The corner posts of a compressor cabinet are folded from 1.5 mm sheet, 100 mm wide on both outer sides with returns 28 mm deep, and are open toward the inside; each needs a plate flush with its top and bottom end through which it is bolted down and carries the roof. Measured from the post's outer corner, the M8 bolts to the base stand at (65, 16) and (16, 65) mm, and those to the roof at (16, 16) and, depending on the corner, at one of the other two places, with all heads inside the post. On average at most 210 N of roof weight passes through a corner, and 2,400 plates a year are wanted, preferably all alike.

Eight ends per machine with two bolt patterns could mean several different plates. Three 9 mm holes, at (16, 16), (65, 16) and (16, 65) mm, cover every case, so one flat piece fits top and bottom at all corners.

It is laser-cut from 3 mm S235, needs no folding, and is welded into the post before powder coating. Its straight edges run 91 mm along both outer sides and about 22 mm along both returns, so the weld can hold it on four sides. A slanting edge joins the two returns. The plate thereby ties the post's open section together at its ends, where the bolts would otherwise let it spread.

The corners are rounded to 3 mm and clear the post's inside bends of 1.5 mm. The holes lie 14.5 mm from the nearest wall; an M8 head reaches 7.5 mm, which leaves 7 mm for a socket.

The part in CadQuery (millimetres):

```python
"""Corner plate."""

import cadquery as cq

FRAME_T = 1.5
POST = 100
REBATE = 28
POST_PLATE_T = 3
POST_BOLT_IN = 16
CORNER_BOLT = 65
CLEAR = {4: 4.5, 5: 5.5, 6: 6.6, 8: 9, 10: 11, 12: 13.5, 16: 18.5}
CORNER_HOLES = [(CORNER_BOLT, POST_BOLT_IN), (POST_BOLT_IN, CORNER_BOLT)]


def make_corner_plate():
    near, far = FRAME_T, POST - FRAME_T
    return (
        cq.Workplane("XY")
        .polyline([(near, near), (far, near), (far, REBATE), (REBATE, far), (near, far)])
        .close()
        .extrude(POST_PLATE_T)
        .edges("|Z")
        .fillet(3)
        .faces(">Z")
        .workplane(origin=(0, 0, 0))
        .pushPoints([*CORNER_HOLES, (POST_BOLT_IN, POST_BOLT_IN)])
        .hole(CLEAR[8])
    )


result = make_corner_plate()
```
